This is the lower part of the iron core for a three-phase isolation transformer at 60 Hz; 800 are needed a year. Each of its three coils has 45 turns across 229 V at the highest mains voltage, and the flux density may not pass 1.5 T. A finished coil builds out 40 mm from its limb's faces, is 144 mm tall and needs 13 mm of clearance from the iron at each end. Neighbouring coils must stay at least 8 mm apart. The coils are slipped on from above, and a straight yoke then closes the limbs' tops. Clamp bolts pass beside the core at both ends and leave 468 mm between them.

Coils wound beforehand need open limbs, so this part is an E and the yoke is separate. The limbs are 90 mm wide and the stack is 160 mm thick. That gives 229 / (4.44 × 60 × 45 × 0.0144) = 1.33 T, or about 1.4 T once the insulation between sheets is allowed for. An 80 mm limb would come to about 1.57 T and fail.

The windows are 90 mm wide: two coil sides of 40 mm and a 10 mm gap. They are 170 mm high, which is 144 + 2 × 13. The back is as wide as a limb, so the flux density stays even. The core is 450 mm long and fits between the bolts.

At 0.5 mm a sheet, each core takes about 300 laminations, or some 240,000 a year, which pays for a stamping die. They are stacked and welded down their backs. The part weighs about 100 kg.

The model, in CadQuery:

```python
"""Transformer core."""

import cadquery as cq

LIMB = 90
STACK = 160
WINDOW_W = 90
WINDOW_H = 170
LIMB_Y = [(LIMB + WINDOW_W) * k for k in (-1, 0, 1)]
CORE_L = 3 * LIMB + 2 * WINDOW_W

core = (
    cq.Workplane("YZ")
    .pushPoints([(0, LIMB / 2)])
    .rect(CORE_L, LIMB)
    .extrude(STACK / 2, both=True)
    .pushPoints([(y, LIMB + WINDOW_H / 2) for y in LIMB_Y])
    .rect(LIMB, WINDOW_H)
    .extrude(STACK / 2, both=True)
)

result = core
```
